- Job: closes the front of a survey drone's fuselage and carries its airspeed probe.
- Datum: the nose point, x aft along the fuselage axis.
- Outer form: at x = 20 mm it is 30 mm to each side, 24 up and 31 down. At x = 48 it is 45.8 to each side, 36.7 up and 49.9 down.
- Upper and lower shells, 1.25 mm thick, begin at x = 48.15 and must be aligned and bonded here.
- A flat bulkhead across the fuselage has its front face at x = 60; it is bonded on too.
- Probe: a tube 4 mm in diameter and 22 long, on the axis, flush with the point. A hose pushes onto its rear end.
- Loads: air pressure and handling knocks.
- Sun, dew and wet grass, 0 to 40 °C.
- 150 a year.

The tip has to join two thin shells, a bulkhead and a probe, so I make it one hollow piece. Printing gives the double curve and the inner step without a mould, which 150 a year would hardly repay. ASA stands the sun, and it is painted.

The outer wall is 2.8 mm thick. From x = 48 on, the part lies 1.37 mm under the fuselage's outer form, the shell's thickness plus 0.12 mm of glue. The step itself is only about 1.15 mm high, because the last 0.8 mm ahead of it runs straight instead of widening. The shells' front edges therefore stand 0.3 to 0.5 mm proud of the tip, a ledge to be evened out with filler before painting. The remaining lip, about 1.4 mm thick, runs 12 mm under both shells and ends on the bulkhead at x = 60. It lines up the shells while the glue cures.

The first 16 mm stay solid round a 4.2 mm bore, which gives the probe a long bond. About 6 mm of tube then stands free in the hollow for the hose. It is printed point down, so the seats for shells and bulkhead face up.

The part in CadQuery (millimetres):

```python
"""Nose tip. Carries the pitot, and has a lip that both shells close on."""

import math
import cadquery as cq

WALL = 1.25
BOND = 0.12  # glue line under a shell or skin
HULL = [(0, 0, 0, 0, 2, 2), (20, 30, 31, 24, 2.1, 2.1), (58, 50, 55, 40, 2.3, 2.2), (111, 66, 75, 53, 2.5, 2.4), (184, 77, 90, 63, 2.7, 2.5),
        (280, 83, 98, 70, 2.9, 2.6), (370, 84, 100, 72, 3, 2.6), (470, 82, 99, 72, 3, 2.6), (617, 72, 87, 67, 2.8, 2.8), (810, 56, 63, 54, 2.5, 2.8),
        (907, 47, 51, 46, 2.3, 2.6), (1070, 31, 31, 31, 2, 2), (1110, 27, 27, 27, 2, 2), (1160, 27, 27, 27, 2, 2)]
NOSE_JOINT = 48
DRAFT = 1.5
NOSE_FRAME = 60


def last_before(values, x):
    """The index of the last of some rising values that is not above x."""
    return sum(v <= x for v in values) - 1


def eased(rows, x):
    """The row at x, on curves that pass through the rows and never overshoot them."""
    k = min(max(last_before([r[0] for r in rows], x), 0), len(rows) - 2)
    rates = [[(v - u) / (b[0] - a[0]) for u, v in zip(a, b)] for a, b in zip(rows, rows[1:])]
    slopes = [rates[0], *([2 * p * q / (p + q) if p * q > 0 else 0 for p, q in zip(a, b)] for a, b in zip(rates, rates[1:])), rates[-1]]
    h = rows[k + 1][0] - rows[k][0]
    t = (x - rows[k][0]) / h
    return [(1 + 2 * t) * (1 - t) ** 2 * a + t * (1 - t) ** 2 * h * p + t * t * (3 - 2 * t) * b + t * t * (t - 1) * h * q
            for a, b, p, q in zip(rows[k], rows[k + 1], slopes[k], slopes[k + 1])][1:]


def steps(start, end, count):
    return [start + (end - start) * k / count for k in range(count + 1)]


def arch_width(half, high, power, rise):
    """Half the width of an arch at a share of its height: 2 is an ellipse, 3 is full. Full arches lean in by the draft."""
    lean = math.tan(math.radians(DRAFT)) * abs(high) * min(2 * (power - 2), 1)
    return (half - lean * rise) * max(1 - rise ** power, 0) ** (1 / power)


def arch(x, half, high, power):
    """Half a section across x, from right to left."""
    rises = [math.sin(t) ** (2 / power) for t in steps(0, math.pi / 2, 150)]
    right = [cq.Vector(x, arch_width(half, high, power, r), high * r) for r in rises]
    run = [0]
    for a, b in zip(right, right[1:]):
        run.append(run[-1] + (b - a).Length)
    spots = [(last_before(run, s), s) for s in steps(0, run[-1], 7)[:-1]]
    points = [right[i] + (right[i + 1] - right[i]) * ((s - run[i]) / (run[i + 1] - run[i])) for i, s in spots]
    points += [cq.Vector(x, 0, high), *(cq.Vector(x, -p.y, p.z) for p in points[::-1])]
    lean = (half - arch_width(half, high, power, 0.001)) * 1000
    ways = [cq.Vector(0, -lean, way * high).normalized() * (run[-1] / 7) for way in (1, -1)]
    return cq.Edge.makeSpline(points, tangents=ways, parameters=list(range(15)), scale=False)


def hull_row(x, side, inset=0):
    """Half width, height and fullness of the back (side 1) or belly (side -1)."""
    rows = [(math.sqrt(r[0]), *r[1:]) for r in HULL]
    before, here, after = (eased(rows, math.sqrt(x + d)) for d in (-0.2, 0, 0.2))
    half, belly, back = (v - inset * math.hypot(1, (b - a) / 0.4) for v, a, b in zip(here[:3], before, after))
    return (half, back, here[4]) if side > 0 else (half, -belly, here[3])


def hull_section(x, inset=0):
    return cq.Wire.assembleEdges([arch(x, *hull_row(x, side, inset)) for side in (1, -1)])


def hull_length(start, end, inset=0):
    """A short length of the whole fuselage."""
    return cq.Solid.makeLoft([hull_section(s * s, inset) for s in steps(math.sqrt(start), math.sqrt(end), 8 if end - start > 20 else 2)])


RIM_IN = WALL + BOND

result = (
    cq.Workplane(obj=hull_length(0.4, NOSE_JOINT - 0.8))
    .union(cq.Workplane(obj=cq.Solid.extrudeLinear(hull_section(NOSE_JOINT - 0.8), [], cq.Vector(0.8, 0, 0))))
    .union(cq.Workplane(obj=hull_length(NOSE_JOINT - 4, NOSE_FRAME, RIM_IN)))
    .cut(cq.Workplane(obj=hull_length(16, NOSE_FRAME + 1, 2.8)))
    .cut(cq.Workplane("YZ").circle(4.2 / 2).extrude(20))
)
```
